This foot of a robot arm for wet shops carries the turning column and leads a 27 mm cable bundle from the rear up its axis; 1,000 a year. From the sole on that axis (x forward, z up) it meets M20 anchors at x ±179, y ±149; 12 mm pins at (195, 0) and (−190, −108); a gear unit's fixed output at z 222 (pilot 176, 16 M12 on 145, 8 mm dowel at x 56, oil outlet at x 74), whose case and screw heads, 246 across, turn above z 227; a stop dog 60 wide, 52 deep at radius 167, with buffers to ±96° about the rear, under a cover at z 242; a connector box at x −220 (M6 at y ±80, z 64 and 180; cables enter at y 45, z 122); a 359 mm floor cover; and a cable socket at y −158, z 120. Loads are 2,940 N m about z, 4,500 N m overturning and 35 kN at the stop.

Overturning is mild for the anchors: 4,500 N m over the 334 mm from one edge to the far pair is 6.7 kN a bolt. Stiffness and the hollow inside decide, so I choose ductile iron, sand cast round a core, as a cone with walls of about 11 mm on a 26 mm foot. Four ribs run down to the anchors.

The deck under the gear unit is 22 mm thick. Sixteen M12 at about 60 kN hold 16 × 60 × 0.12 × 72.5 mm = 8,350 N m by friction, so the dowel only sets the angle and gets a slot that points at the axis.

The turning case sits in a well whose cast floor is 7 mm below it, with six drain holes. Round the rear, a collar holds the dog's track, with a 20 mm outer wall and a 12 mm floor. Gear oil leaves through a drilling in the deck to a plug outside.

CAD program (build123d, mm):

```python
"""Base."""

import functools
import math
from collections import namedtuple
from build123d import *

X, Y, Z = Vector(1, 0, 0), Vector(0, 1, 0), Vector(0, 0, 1)
UP, DOWN = (Align.CENTER, Align.CENTER, Align.MIN), (Align.CENTER, Align.CENTER, Align.MAX)
CENTRE = ((0, 0),)
Facing = namedtuple("Facing", "name plane d cored points", defaults=(0, CENTRE))
Spigot = namedtuple("Spigot", Facing._fields, defaults=(CENTRE,))
Milled = namedtuple("Milled", "name plane length width points", defaults=(CENTRE,))
Seat = namedtuple("Seat", "name plane d depth cored lead", defaults=(0, 0))
BackFace = namedtuple("BackFace", "name plane d depth bore")
Undercut = namedtuple("Undercut", "name plane radius arc d depth")
Slot = namedtuple("Slot", "name plane points length width depth")
DowelSlot = namedtuple("DowelSlot", Slot._fields)
Track = namedtuple("Track", "name plane radius arc width depth corner")
Notch = namedtuple("Notch", "name plane length")
Drilled = namedtuple("Drilled", "name plane points d depth")
Sunk = namedtuple("Sunk", "name plane points d depth")
Reamed = namedtuple("Reamed", "name plane points d depth")
Tapped = namedtuple("Tapped", "name plane points d depth pitch", defaults=(None,))


def polar(r, angle, about=(0, 0)):
    return about[0] + r * math.cos(math.radians(angle)), about[1] + r * math.sin(math.radians(angle))


def bolt_circle(d, count, start=None):
    return tuple(polar(d / 2, (180 / count if start is None else start) + 360 * k / count) for k in range(count))


def corners(length, width):
    return [(a * length / 2, b * width / 2) for a, b in ((1, 1), (-1, 1), (-1, -1), (1, -1))]


STOCK, DRAFT = 3, 1.5
SKIM = 9  # a facing cut clears this height
BACK_FACE_WIDTH = 5
PITCH = {3: 0.5, 4: 0.7, 5: 0.8, 6: 1, 8: 1.25, 10: 1.5, 12: 1.75}
CLEAR = {3: 3.4, 4: 4.5, 5: 5.5, 6: 6.6, 8: 9, 10: 11, 12: 13.5, 20: 22}
DOWEL_DEPTH = {5: 7, 6: 7, 8: 11}  # ISO 2338 m6 pins stand half in each piece; their few microns of oversize aren't drawn
DOWEL_SLOT_PLAY = (2, 0.04)  # along and across the slot of a dowel that only clocks; its width is held within 0.02
LEAD = 0.5
PLUG = (10, 1, 8)
NOTCH_DEPTH = 1


def dowel_holes(plane, points, d):
    return Reamed("dowel", plane, points, d, DOWEL_DEPTH[d])


def dowel_slot(plane, at, d, depth=None):
    """It points at the plane's origin: a pilot or another dowel on that line centres the piece, and this one only clocks it."""
    along = Plane(plane.origin, plane.from_local_coords(at) - plane.origin, plane.z_dir)
    return DowelSlot("dowel slot", along, [(math.hypot(*at), 0)], *[d + play for play in DOWEL_SLOT_PLAY], depth or DOWEL_DEPTH[d])


Reducer = namedtuple("Reducer", "flange thick pilot depth body out_d out_z screw holes out_screw out_holes out_thread bore ratio")
MAIN = Reducer(250, 22, 200, 30, 210, 176, 42, 10, bolt_circle(230, 16), 12, bolt_circle(145, 16), 22, 60, 36.75)
MAIN_DOWEL = [(56, 0)]
OIL_WAY_RADIUS, OIL_WAY = 74, 8  # through a main reducer's carrier, between two screws
FOOT_LENGTH, FOOT_WIDTH, FOOT_HEIGHT, FOOT_RADIUS = 430, 370, 26, 36
ANCHORS, LEVELLERS = corners(FOOT_LENGTH - 2 * FOOT_RADIUS, FOOT_WIDTH - 2 * FOOT_RADIUS), corners(260, 330)
BASE_TOP, BASE_DECK, BASE_DECK_THICK = 242, 222, 22
BASE_SHELL = [(0, 10), (181, 10), (181, 24), (174, 33, 14), (149, 205, 60), (147.5, BASE_TOP + STOCK), (0, BASE_TOP + STOCK)]
WELL_FLOOR, WELL_CEILING, BASE_PILOT = BASE_DECK - 2, BASE_DECK - 19, 3  # the A1 reducer's case turns 7 above the cast floor, 2 above the pilot's faced rim
WELL_DRAINS = Drilled("drains of the well", Plane.XY.offset(WELL_FLOOR), bolt_circle(224, 6), 8, WELL_FLOOR - WELL_CEILING + 2)
BASE_WELL = [(0, BASE_DECK + BASE_PILOT + STOCK), (95, BASE_DECK + BASE_PILOT + STOCK), (97, WELL_FLOOR, 3), (128, WELL_FLOOR, 4), (129.5, BASE_TOP + 2 * STOCK), (0, BASE_TOP + 2 * STOCK)]
BASE_ROOM = [(0, -40), (161, -40), (166, -STOCK), (164, FOOT_HEIGHT, 40), (138, WELL_CEILING, 14), (100, WELL_CEILING, 8), (86, BASE_DECK - BASE_DECK_THICK - STOCK), (27, BASE_DECK - BASE_DECK_THICK - STOCK, 8), (27, BASE_DECK + 4), (25, BASE_TOP), (0, BASE_TOP)]
BASE_RIB, BASE_RIB_THICK = [(136, 10), (208, 10), (207, 34), (148, 180)], 16
BASE_FLOOR, BASE_SEAT = Plane((0, 0, 0), X, -Z), Plane.XY.offset(BASE_DECK)
BOX_FACE, BOX_PAD = Plane((-220, 0, 122), -Y, -X), (190, 200)
BOX_HOLES, BOX_WAY = corners(160, 116), (-45, 0)
TRACK = Plane((0, 0, BASE_TOP), -X, Z)
TRACK_RADIUS, TRACK_WIDTH, TRACK_DEPTH, TRACK_CORNER, TRACK_WALL, TRACK_FLOOR = 167, 60, 52, 10.5, 20, 12  # the blocks fill half its section, and bulge into the rest
DOG_ARC = 16
DOG_TRAVEL = 20
TRACK_BUFFER_ARC = 30
TRACK_ARC = DOG_ARC + DOG_TRAVEL + 2 * TRACK_BUFFER_ARC + 0.1
COLLAR_RADIUS, COLLAR_ARC, COLLAR_SOLE = TRACK_RADIUS + TRACK_WIDTH / 2 + TRACK_WALL, 105, TRACK.offset(-TRACK_DEPTH - TRACK_FLOOR)
TRACK_HOLES, TRACK_DOWELS = [[polar(COLLAR_RADIUS - TRACK_WALL / 2, a) for a in angles] for angles in (range(-99, 100, 18), (-90, 90))]
TOOL_SOCKET, TOOL_SOCKET_WAY, BASE_EARTH = Plane((0, -158, 120), X, -Y), 18, Plane((0, -168, 50), X, -Y)  # the socket comes off outward, and the plug behind it through its hole
SOCKET_HOLES = corners(20, 20)
BASE_DRAIN = Plane((148.7, 0, (WELL_FLOOR + WELL_CEILING) / 2), Y, X)  # the A1 oil leaves through the reducer's carrier and the deck
FLOOR_D = 359
FLOOR_RECESS = 10
FLOOR_HOLES = bolt_circle(345, 6, 0)
BASE_FEATURES = [
    Milled("sole", BASE_FLOOR, FOOT_LENGTH + 40, FOOT_WIDTH + 10),
    Seat("recess of the floor cover", BASE_FLOOR, FLOOR_D + 1, FLOOR_RECESS, 326),
    Tapped("floor cover screws", BASE_FLOOR.offset(-FLOOR_RECESS), FLOOR_HOLES, 6, 8.5),
    Slot("water drain", Plane((0, FOOT_WIDTH / 2 - 10, 0), Y, -Z), CENTRE, 60, 16, 5),
    Facing("screw seats under the deck", BASE_FLOOR.offset(BASE_DECK_THICK - BASE_DECK), 190, 54),
    Facing("rim", TRACK, 2 * COLLAR_RADIUS + 2, 244),
    Facing("pilot's rim", BASE_SEAT.offset(BASE_PILOT), MAIN.body, 50),
    Seat("A1 output pilot", BASE_SEAT.offset(BASE_PILOT), MAIN.out_d, BASE_PILOT, 54, LEAD),
    Sunk("oil way", BASE_SEAT, [(OIL_WAY_RADIUS, 0)], OIL_WAY + 1, BASE_DECK - BASE_DRAIN.origin.Z + 5),
    *[Sunk("spot face", plane.offset(8), CENTRE, d, 8) for plane, d in ((TOOL_SOCKET, 38), (BASE_EARTH, 26))],
    Drilled("tool socket", TOOL_SOCKET, CENTRE, TOOL_SOCKET_WAY, 12),
    Tapped("tool socket's screws", TOOL_SOCKET, SOCKET_HOLES, 3, 12),
    Tapped("earth bolt", BASE_EARTH, CENTRE, 6, 12),
    Drilled("A1 output screws", BASE_SEAT, MAIN.out_holes, CLEAR[12], BASE_DECK_THICK),
    dowel_slot(BASE_SEAT, MAIN_DOWEL[0], 8),
    Track("track of the stop dog", TRACK, TRACK_RADIUS, TRACK_ARC, TRACK_WIDTH, TRACK_DEPTH, TRACK_CORNER),
    Drilled("drains of the track", TRACK.offset(-TRACK_DEPTH), [polar(190, a) for a in (-66, 66)], 10, TRACK_FLOOR),
    Tapped("track cover screws", TRACK, TRACK_HOLES, 8, 19), dowel_holes(TRACK, TRACK_DOWELS, 6),
    Drilled("M20 anchors", BASE_FLOOR, ANCHORS, CLEAR[20], FOOT_HEIGHT),
    Tapped("levelling screws", BASE_FLOOR, LEVELLERS, 10, FOOT_HEIGHT + 3),
    Reamed("locating pins", BASE_FLOOR, [(195, 0), (-190, 108)], 12, 16),
    Milled("pad of the connector box", BOX_FACE, BOX_PAD[0] + 10, 170),
    Seat("harness way", BOX_FACE.shift_origin(BOX_FACE.from_local_coords(BOX_WAY)), 64, 30),
    Tapped("box screws", BOX_FACE, BOX_HOLES, 6, 13),
]


def outline(points, plane=Plane.XZ):
    """A closed sketch through the points; a third number rounds that corner."""
    with BuildSketch(plane) as sketch:
        with BuildLine():
            Polyline(*[p[:2] for p in points], close=True)
        make_face()
        for x, y, radius in (p for p in points if len(p) == 3):
            fillet(sketch.vertices().sort_by_distance((x, y, 0))[0], radius)
    return sketch.sketch


def turned(profile, plane=Plane.XY):
    """The profile (radius, height) revolved about the plane's normal."""
    with BuildPart() as part:
        revolve(outline(profile), Axis.Z)
    return plane * part.part


def sleeve(bore, d, z0, z1, lead=0):
    """The profile of a plain ring, its outer edges broken."""
    outer = [(d / 2 - lead, z0), (d / 2, z0 + lead), (d / 2, z1 - lead), (d / 2 - lead, z1)] if lead else [(d / 2, z0), (d / 2, z1)]
    return [(bore / 2, z0), *outer, (bore / 2, z1)]


def wrap(circles):
    """A band round circles (x, y, radius), given anticlockwise: each circle with the angles at which the band meets and leaves it."""
    ways = [math.degrees(math.atan2(b[1] - a[1], b[0] - a[0]) - math.acos((a[2] - b[2]) / math.dist(a[:2], b[:2]))) for a, b in zip(circles, [*circles[1:], circles[0]])]
    return [(circle, ways[k - 1], ways[k]) for k, circle in enumerate(circles)]


def hull(circles, plane=Plane.XY):
    """A sketch of arcs and tangents round the circles."""
    with BuildSketch(plane) as sketch:
        with BuildLine():
            for (a, meets, leaves), b in zip(wrap(circles), [*circles[1:], circles[0]]):
                CenterArc(a[:2], a[2], meets, (leaves - meets) % 360)
                Line(polar(a[2], leaves, a), polar(b[2], leaves, b))
        make_face()
    return sketch.sketch


def curved_slot(radius, arc, width, plane=Plane.XY):
    with BuildSketch(plane) as sketch:
        SlotArc(Edge.make_circle(radius, start_angle=-arc, end_angle=arc), width)
    return sketch.sketch


def sector(inner, outer, arc, corner=0, plane=Plane.XY):
    """A part of a ring, so many degrees to each side of x, its corners rounded."""
    with BuildSketch(plane) as sketch:
        with BuildLine():
            for radius, side in ((inner, 1), (outer, -1)):
                CenterArc((0, 0), radius, -arc, 2 * arc)
                Line(polar(inner, side * arc), polar(outer, side * arc))
        make_face()
        if corner:
            fillet(sketch.vertices(), corner)
    return sketch.sketch


def oblong(length, width, radius):
    return [(x, y, radius) for x, y in corners(length - 2 * radius, width - 2 * radius)]


def pad(circles, plane, height, edge=0, draft=DRAFT):
    """A drafted pad that rises from the plane, its top edge rounded."""
    with BuildPart() as part:
        extrude(hull(circles), height, taper=draft)
        if edge:
            fillet(part.faces().sort_by(Axis.Z)[-1].edges(), edge)
    return plane * part.part


def blend(part, radius):
    """Adds a part to the casting that is being built, with a fillet where they meet."""
    add(part)
    fillet(edges(Select.NEW), radius)


def machine(features):
    """Cuts the features from the part that is being built."""
    for f in features:
        if isinstance(f, Seat):
            mouth = [(f.d / 2, -f.lead), (f.d / 2 + f.lead + 0.2, 0.2)] if f.lead else [(f.d / 2, 0.2)]
            add(turned([(0, -f.depth), (f.d / 2, -f.depth), *mouth, (0, 0.2)], f.plane), mode=Mode.SUBTRACT)
        elif isinstance(f, BackFace):
            with Locations(f.plane.offset(-f.depth)):
                Cylinder(f.d / 2, BACK_FACE_WIDTH, align=DOWN, mode=Mode.SUBTRACT)
        elif isinstance(f, Track):
            extrude(sector(f.radius - f.width / 2, f.radius + f.width / 2, f.arc, f.corner, f.plane), -f.depth, mode=Mode.SUBTRACT)
        elif isinstance(f, Undercut):
            extrude(curved_slot(f.radius, f.arc, f.d, f.plane.offset(-f.depth)), -BACK_FACE_WIDTH, mode=Mode.SUBTRACT)
        elif isinstance(f, Notch):
            vee = outline([(0, -NOTCH_DEPTH), (2 * NOTCH_DEPTH, NOTCH_DEPTH), (-2 * NOTCH_DEPTH, NOTCH_DEPTH)], Plane(f.plane.origin, f.plane.y_dir, f.plane.x_dir))
            extrude(vee, f.length / 2, both=True, mode=Mode.SUBTRACT)
        elif isinstance(f, (Slot, DowelSlot)):
            reach = (f.length - f.width) / 2
            for x, y in f.points:
                extrude(hull([(x - reach, y, f.width / 2), (x + reach, y, f.width / 2)], f.plane), -f.depth, mode=Mode.SUBTRACT)
        else:
            with Locations(*[f.plane.location * Pos(*p) for p in f.points]):
                if isinstance(f, (Facing, Spigot)):
                    add(turned(sleeve(f.cored, f.d, 0, SKIM)), mode=Mode.SUBTRACT)
                elif isinstance(f, Milled):
                    Box(f.length, f.width, SKIM, align=UP, mode=Mode.SUBTRACT)
                elif isinstance(f, Tapped):
                    pitch = f.pitch or PITCH[f.d]
                    core, end = (f.d - pitch) / 2, -f.depth - 2 * pitch
                    add(turned([(0, end), (core, end), (core, -f.depth), (f.d / 2, -f.depth), (f.d / 2, 1), (0, 1)]), mode=Mode.SUBTRACT)
                else:
                    add(turned(sleeve(0, f.d, -f.depth, 1)), mode=Mode.SUBTRACT)


def ports(plugs, wall, plug=PLUG):
    """The threads of plugs, which pass the wall."""
    return [Tapped("plug", plane, CENTRE, plug[0], wall + 3, plug[1]) for plane in plugs]


@functools.cache
def base_skin():
    with BuildPart() as skin:
        revolve(outline(BASE_SHELL), Axis.Z)
        blend(extrude(sector(100, COLLAR_RADIUS, COLLAR_ARC, 10, TRACK.offset(STOCK)), COLLAR_SOLE.origin.Z - BASE_TOP - STOCK, taper=-DRAFT, mode=Mode.PRIVATE), 6)
        blend(pad(oblong(130, BOX_PAD[0], 8), Plane((BOX_FACE.origin.X + 57, 0, -STOCK), X, Z), BOX_PAD[1] + STOCK), 3)
        blend(pad(oblong(FOOT_LENGTH, FOOT_WIDTH, FOOT_RADIUS), Plane.XY.offset(-STOCK), FOOT_HEIGHT + STOCK, 4), 3)
        revolve(outline(BASE_WELL), Axis.Z, mode=Mode.SUBTRACT)
        cored = TRACK_WIDTH / 2 - STOCK
        extrude(sector(TRACK_RADIUS - cored, TRACK_RADIUS + cored, TRACK_ARC - 1, TRACK_CORNER, TRACK.offset(STOCK)), -TRACK_DEPTH, taper=DRAFT, mode=Mode.SUBTRACT)
        for x, y in ANCHORS:
            rib = Plane((0, 0, 0), (x, y, 0), Z)
            loft([hull(oblong(2 * r - 2 * BASE_RIB[0][0] + 16, thick, 3), Plane(rib.from_local_coords((BASE_RIB[0][0] - 8, 0, z)), rib.x_dir, Z))
                  for (r, z), thick in zip(BASE_RIB[1:], (BASE_RIB_THICK + 2, BASE_RIB_THICK, BASE_RIB_THICK / 2))], ruled=True)
            fillet(skin.edges(Select.NEW), 2.5)
    return skin.part


def base_room():
    with BuildPart() as room:
        revolve(outline(BASE_ROOM), Axis.Z)
        under = outline([(118, WELL_CEILING + 2), (125, COLLAR_SOLE.origin.Z, 6), (160, COLLAR_SOLE.origin.Z - 16), (160, WELL_CEILING + 2)])  # metal under the track
        revolve(Rot(0, 0, 180 - COLLAR_ARC) * under, Axis.Z, 2 * COLLAR_ARC, mode=Mode.SUBTRACT)
        add(pad(oblong(120, BOX_PAD[0] - 26, 12), Plane((BOX_FACE.origin.X + 74, 0, FOOT_HEIGHT + 2), X, Z), COLLAR_SOLE.origin.Z - FOOT_HEIGHT - 6, 6))
    return room.part


BASE_PORTS = [*ports([BASE_DRAIN], PLUG[2]), Drilled("oil way", BASE_DRAIN, CENTRE, OIL_WAY, BASE_DRAIN.origin.X - OIL_WAY_RADIUS - 1)]

with BuildPart() as base:
    add(base_skin())
    add(base_room(), mode=Mode.SUBTRACT)
    machine([WELL_DRAINS, *BASE_FEATURES, *BASE_PORTS])

result = base.part
```
